- First gear of a toy's drive, on the motor's shaft.
- Shaft: 2 mm steel, knurled, pointing down. Datum: its free end.
- It drives a 40-tooth plastic wheel, module 0.5, 20 degree pressure angle, at 12.6 mm centres. That wheel's teeth lie 0.2 to 2.2 mm up from the datum.
- The first step must be 4:1.
- From 2.8 mm up, the shaft runs in a cavity 7.2 mm wide at its mouth. The motor's boss is 10.2 mm up.
- Duty: 8,000 rpm, about 1 mN m, frequent starts; it should run quietly.
- 200,000 toys a year, one in each.

A 4:1 step on 40 teeth means 10 teeth, 6 mm over the tips. The tooth force is only 1 mN m / 2.5 mm = 0.4 N, so metal is not needed. Moulded acetal runs quietly against the plastic wheel and costs little.

The mesh needs 2 mm of face, but the pinion is 4.3 mm long. The extra length gives the press fit more grip on the shaft, and the cavity above has room for it. It starts flush with the shaft's end.

The bore is 1.96 mm, 0.04 under the shaft. Only 0.9 mm of plastic is left between bore and tooth roots, so the fit is light and the knurl carries the torque. The gate is on an end face, clear of the teeth.

The shaft enters from above, where a plain bore would meet it with a sharp edge 0.04 mm too small for it. So the upper mouth has a lead-in, from 2.16 mm down to 1.96 mm over 0.3 mm. The lower mouth has the same, and the pinion goes on either way up. Between them, 3.7 mm of bore is left to grip the shaft.

The part in CadQuery (millimetres):

```python
"""Motor pinion, where it stands in the toy: z = 0 is the floor, and the shaft's free end, the brief's datum, is at z = 30.2."""

from math import acos, cos, degrees, radians, sin, sqrt
import cadquery as cq

SNUG = 0.04
LEAD_IN = 0.3
MODULE = 0.5
PRESSURE_ANGLE = 20
BACKLASH = 0.06
PINION = 10
SHAFT_D = 2
MOTOR_SHAFT = 11.8
MOTOR_Z = 42


def polar(at, radius, angle):
    return at[0] + radius * cos(radians(angle)), at[1] + radius * sin(radians(angle))


LID_Z = 33


def toothed(plane, count):
    """The outline of a spur gear, one tooth on +x."""
    pitch = MODULE * count / 2
    base = pitch * cos(radians(PRESSURE_ANGLE))
    roll = lambda r: degrees(sqrt((r / base) ** 2 - 1) - acos(base / r)) if r > base else 0
    half = lambda r: 90 / count - degrees(BACKLASH / 2 / pitch) + roll(pitch) - roll(r)
    radii = (pitch - 1.25 * MODULE, pitch, pitch + MODULE)
    flanks = [[polar((0, 0), r, 360 * k / count + way * half(r)) for r in radii[::-way]] for k in range(count) for way in (-1, 1)]
    outline = plane.moveTo(*flanks[-1][-1])
    for start, middle, end in flanks:
        outline = outline.lineTo(*start).threePointArc(middle, end)
    return outline.close()


def spur(count, low, high):
    return toothed(cq.Workplane("XY", origin=(0, 0, low)), count).extrude(high - low)


def bore(d, low, high):
    """A hole along z with a lead-in at both mouths."""
    return (
        cq.Workplane("XZ")
        .polyline([(0, low - 1), (d / 2 + 0.1, low - 1), (d / 2 + 0.1, low), (d / 2, low + LEAD_IN),
                   (d / 2, high - LEAD_IN), (d / 2 + 0.1, high), (d / 2 + 0.1, high + 1), (0, high + 1)])
        .close()
        .revolve(360, (0, 0, 0), (0, 1, 0))
    )


def make_motor_pinion():
    low, high = MOTOR_Z - MOTOR_SHAFT, LID_Z + 1.5
    return spur(PINION, low, high).cut(bore(SHAFT_D - SNUG, low, high))


result = make_motor_pinion()
```
